Each end of a leg bar is clamped in an arm by two M6 screws, which need something to pull against on the bar's inboard face. The same piece carries a limb cuff. Eight per machine, 160 a year; one pattern should serve cuffs offset up or down the bar.

Origin midway between the M6 screws, y along the bar, x back.

- M6 screws at (0, ±10), standing 5.8 mm out of the bar.
- Cuff: four M4 screws at x -13 and 7, y 0 and 20, reaching 7.2 mm past the cuff's face.
- A strap buckle on the cuff has a straight heel at x -19.1, centred on y 10. It hangs on one rivet and must not turn.

At worst the limb pushes fore and aft with 850 N, about 90 mm inboard of the cuff's face. Sweat and cleaning wipes reach it.

All the interfaces are holes square to two parallel faces, so this is a flat plate: laser-cut 7075-T6, then drilled and tapped. Sweat pits bare 7075, above all beside steel screws, so the tapped plate is anodised and sealed, 10 µm thick, which still lets the screws in.

Thickness comes from the screws. At 8 mm the M4s, reaching 7.2 mm, and the M6s, reaching 5.8 mm, both end inside the plate and leave nothing to jam on the bar or lift the cuff.

The worst push makes 850 x 0.09 = 77 N m. Over the 20 mm between the M4 columns that is 3.8 kN, or 1.9 kN a screw, which 7 mm of thread in 7075 holds.

The outline is a taut line round the holes: 6 mm round the M4s and 9 mm round the outer M6. Its front edge is therefore straight at x -19, 0.1 mm from the buckle's heel, and stops it turning. All threads go right through, so turning the plate over moves the cuff the other way along the bar.

The part in build123d (millimetres):

```python
"""Cuff bracket."""

import math
from build123d import *

CLAMP_SPAN = 20
CUFF_SHIFT = 10
CUFF_SCREWS, CUFF_ROWS, BRACKET_T, BRACKET_RIM = (-13, 7), 20, 8, 6


def sin(a):
    return math.sin(math.radians(a))


def cos(a):
    return math.cos(math.radians(a))


def wrapped(circles):
    """The face inside a taut line round circles (x, y, r), taken anticlockwise."""
    pairs = list(zip(circles, [*circles[1:], circles[0]]))
    ways = [math.degrees(math.atan2(b[1] - a[1], b[0] - a[0]) - math.acos((a[2] - b[2]) / math.dist(a[:2], b[:2]))) for a, b in pairs]
    rim = lambda c, a: (c[0] + c[2] * cos(a), c[1] + c[2] * sin(a))
    with BuildSketch() as face:
        with BuildLine():
            for k, (a, b) in enumerate(pairs):
                ThreePointArc(rim(a, ways[k - 1]), rim(a, ways[k - 1] + (ways[k] - ways[k - 1]) % 360 / 2), rim(a, ways[k]))
                Line(rim(a, ways[k]), rim(b, ways[k]))
        make_face()
    return face.sketch


def raise_face(face, z0, z1, mode=Mode.ADD, plane=Plane.XY):
    extrude(plane.offset(z0) * face, z1 - z0, dir=plane.z_dir, mode=mode)


def flat_piece(blank, t):
    with BuildPart() as piece:
        raise_face(blank, 0, t)
    return piece.part


def pierced(face, *holes):
    """The face less round holes, each entry (diameter, points)."""
    with BuildSketch() as blank:
        add(face)
        for d, points in holes:
            with Locations(*points):
                Circle(d / 2, mode=Mode.SUBTRACT)
    return blank.sketch


def clamp_holes(at):
    return [(0, at - CLAMP_SPAN / 2), (0, at + CLAMP_SPAN / 2)]


def cuff_holes(x=0, y=0):
    return [(x + dx, y + k * CUFF_ROWS / 2) for dx in CUFF_SCREWS for k in (-1, 1)]


fixing, clamp = cuff_holes(y=CUFF_SHIFT), clamp_holes(0)

result = flat_piece(pierced(wrapped([(*clamp[0], 9), *[(*fixing[k], BRACKET_RIM) for k in (2, 3, 1, 0)]]), (4, fixing), (6, clamp)), BRACKET_T)
```
